First gear of a small servo, on the motor's shaft. Heights are from the motor's front face.

- Shaft: steel, 1.5 mm, ending at 3.2 mm. The motor's nose reaches 1.2 mm and must not be rubbed.
- Drives a 51-tooth plastic wheel: module 0.3, 20 degrees, profile shift -0.4, axis 9.0 mm away, teeth from 1.7 to 2.7 mm. The wheel is dropped into mesh from the shaft's free end.
- Torque 2.9 mN m stalled; speed up to 16,500 rpm, both directions.
- Already fitted to the motor, it passes through a 5 mm hole into a room 4.2 mm across and 3.6 mm high.
- Needed: 300,000 a year.

A 9.0 mm centre distance at module 0.3 leaves 9 teeth for the pinion. So few teeth would be undercut, so the profile is shifted outward by 0.4, matching the wheel. The tips are then 3.54 mm across and pass the hole.

Between the 1.48 mm bore and the tooth roots there is 0.36 mm of metal. The bore is 0.02 mm tight on the shaft, which stretches so thin a ring past its yield. Brass stands that and keeps its grip without key or glue; plastic would slowly let go.

The blank is turned and drilled from free-cutting brass rod, reamed, and hobbed on its bore, so the teeth run true to the shaft.

It is 1.8 mm long for a 1 mm wheel, which forgives errors in pressing height. A 0.25 mm chamfer on the free end's tips leads the wheel into mesh.

The model, in build123d:

```python
"""Motor pinion. z = 0 is its end toward the motor, 1.4 mm above the motor's front face; z points to the shaft's free end."""

import math
from collections import namedtuple
from build123d import *

LEAD_IN = 0.3
Stage = namedtuple("Stage", "module pinion wheel shift pressure_angle addendum")  # shift: + on the pinion, - on the wheel
STAGE_1 = Stage(0.3, 9, 51, 0.4, 20, 1)  # the finest hob is module 0.3
BACKLASH, TIP_CLEARANCE = 0.05, 0.25  # of a pair: in mm, in modules


def pinion_tip(stage):
    return stage.module * (stage.pinion / 2 + stage.addendum + stage.shift)


MOTOR_PINION_Z, MOTOR_PINION_BREAK = (21.8, 23.6), 0.25  # its ends, from the servo's bottom face (the motor's front face is at 20.4); its chamfer
PINION_BORE = 1.48
BOTTOM = (Align.CENTER, Align.CENTER, Align.MIN)


def post(at, z0, z1, d0, d1=None, mode=Mode.ADD):
    """A round boss or hole on the upright through at: d0 across at z0, d1 at z1."""
    with Locations((*at, min(z0, z1))):
        if d1 is None:
            Cylinder(d0 / 2, abs(z1 - z0), align=BOTTOM, mode=mode)
        else:
            low, high = (d0, d1) if z0 < z1 else (d1, d0)
            Cone(low / 2, high / 2, abs(z1 - z0), align=BOTTOM, mode=mode)


def half_section(points):
    """A half section (radius, z), to be revolved about z."""
    with BuildSketch(Plane.XZ) as section:
        with BuildLine():
            Polyline(points, close=True)
        make_face()
    return section.sketch


def polar(r, a):
    return (r * math.cos(a), r * math.sin(a))


def teeth(z, stage, count, shift, first):
    """Involute spur teeth with full-round roots at height z; the first tooth points at the angle first."""
    module, alpha, step = stage.module, math.radians(stage.pressure_angle), 2 * math.pi / count
    pitch_r = module * count / 2
    base_r, tip_r, root_r = pitch_r * math.cos(alpha), pitch_r + module * (stage.addendum + shift), pitch_r - module * (stage.addendum + TIP_CLEARANCE - shift)

    def roll(r):
        return math.acos(min(base_r / r, 1))

    def half_angle(r):
        return (math.pi / 2 + 2 * shift * math.tan(alpha) - BACKLASH / module / 2) / count + math.tan(alpha) - alpha - math.tan(roll(r)) + roll(r)

    def round_root(r):
        """The radius down to which an arc reaches that is tangent to both flanks of a gap at r."""
        gap = step / 2 - half_angle(r)
        return r * (math.cos(roll(r)) - math.sin(gap)) / math.cos(roll(r) + gap)

    foot_r = min((root_r + module * k / 200 for k in range(200)), key=lambda r: abs(round_root(r) - root_r))
    start_r = base_r if base_r > foot_r + module / 20 else foot_r
    radii = [start_r + (tip_r - start_r) * (k / 4) ** 1.5 for k in range(5)]
    foot, land = half_angle(start_r), half_angle(tip_r)
    edges = []
    for k in range(count):
        a = math.radians(first) + k * step
        for side in (-1, 1):
            edges.append(Edge.make_spline([Vector(polar(r, a + side * half_angle(r))) for r in radii]))
            if start_r > foot_r:
                edges.append(Edge.make_line(polar(foot_r, a + side * foot), polar(start_r, a + side * foot)))
        edges.append(Edge.make_three_point_arc(polar(tip_r, a - land), polar(tip_r, a), polar(tip_r, a + land)))
        edges.append(Edge.make_three_point_arc(polar(foot_r, a + foot), polar(root_r, a + step / 2), polar(foot_r, a + step - foot)))
    return Pos(0, 0, z) * Face(Wire(edges))


def cut_pinion(stage, z0, z1, toward):
    """The stage's pinion, with a tooth pointing at its wheel."""
    extrude(teeth(z0, stage, stage.pinion, stage.shift, toward), z1 - z0, dir=(0, 0, 1))


def break_tips(stage, z, way, size=LEAD_IN):
    """Chamfers the pinion's tooth tips at its free end z, which faces up (1) or down (-1), to slide into mesh."""
    tip, edge = pinion_tip(stage) + 0.05, size + 0.05
    revolve(half_section([(tip - edge, z), (tip, z), (tip, z - way * edge)]), Axis.Z, mode=Mode.SUBTRACT)


long = MOTOR_PINION_Z[1] - MOTOR_PINION_Z[0]
with BuildPart() as pinion:
    cut_pinion(STAGE_1, 0, long, 0)
    break_tips(STAGE_1, long, 1, MOTOR_PINION_BREAK)
    post((0, 0), 0, long, PINION_BORE, mode=Mode.SUBTRACT)

result = pinion.part
```
